- Face and pull for a scrap drawer under a cutting machine.
- The drawer is a sheet tray 832 mm wide and 50 mm high, sliding on a floor.
- It passes through an opening 80 mm high. Datum: the opening's lower edge.
- Two drawers sit side by side. The boundary between them is 441 mm from the drawer's middle; the opening ends 417 mm from it on the other side.
- The front closes the opening against 50 Pa of suction and stops the drawer when pushed home.
- Pulling a full drawer takes about 60 N, by hand and without tools.
- Scrap may be warm, and lint is everywhere. 600 a year.

The front has to seal, stop and be pulled, and one folded sheet does all three. It is 1.5 mm DC01, laser-cut, folded twice at the top and welded to the tray.

The face is 878 mm wide, which leaves 2 mm to the boundary with the other drawer and laps the outer end of the opening by 22 mm. It reaches 8 mm below the opening and 18 mm above it. These laps cover the gap on three sides and meet the cabinet as the drawer's stop. Between the two fronts a slit 4 mm wide and 80 mm high stays open. At 50 Pa air enters it at about 9 m/s, so it leaks 0.6 x 320 mm² x 9 m/s = 1.7 l/s. The cabinet's 150 mm exhaust hose carries about 177 l/s at 10 m/s, so the slit costs about 1% of that and may stay.

Along the top the sheet runs out 28 mm and turns down 15 mm. That leaves 25 mm behind the lip for fingertips across the full width, so the drawer can be pulled with two hands and no handle is fitted. The folds also keep the long edge straight.

The lip's cut edge lies against the fingers that pull the 60 N, and left square from the laser it can cut them. So all cut edges are brushed to a 0.3 mm break on both faces while the blank is flat, before the front is folded, welded and coated. The model draws these edges square.

The model, in CadQuery:

```python
"""Drawer front."""

import cadquery as cq

MID_Z = 400
SKIN = 1.5
# all cut edges are brushed to 0.3 before folding, welding and coating; drawn square
HATCH_Z = 480
DRAWER_W = 832
DRAWER_PLAY = 1
MEMBER_X = 858
DRAWER_X = MEMBER_X - DRAWER_PLAY - DRAWER_W / 2

top = HATCH_Z - MID_Z + 18
half = DRAWER_X - 2
radius = SKIN  # inside radius of the folds (one thickness)
bend = radius + SKIN

# the section of folded sheet
front = (
    cq.Workplane("YZ", origin=(-half, 0, 0))
    .moveTo(28, top - 15)
    .lineTo(28, top - bend)
    .tangentArcPoint((28 - bend, top), relative=False)
    .lineTo(bend, top)
    .tangentArcPoint((0, top - bend), relative=False)
    .lineTo(0, -8)
    .lineTo(SKIN, -8)
    .lineTo(SKIN, top - bend)
    .tangentArcPoint((bend, top - SKIN), relative=False)
    .lineTo(28 - bend, top - SKIN)
    .tangentArcPoint((28 - SKIN, top - bend), relative=False)
    .lineTo(28 - SKIN, top - 15)
    .close()
    .extrude(2 * half)
)

result = front
```
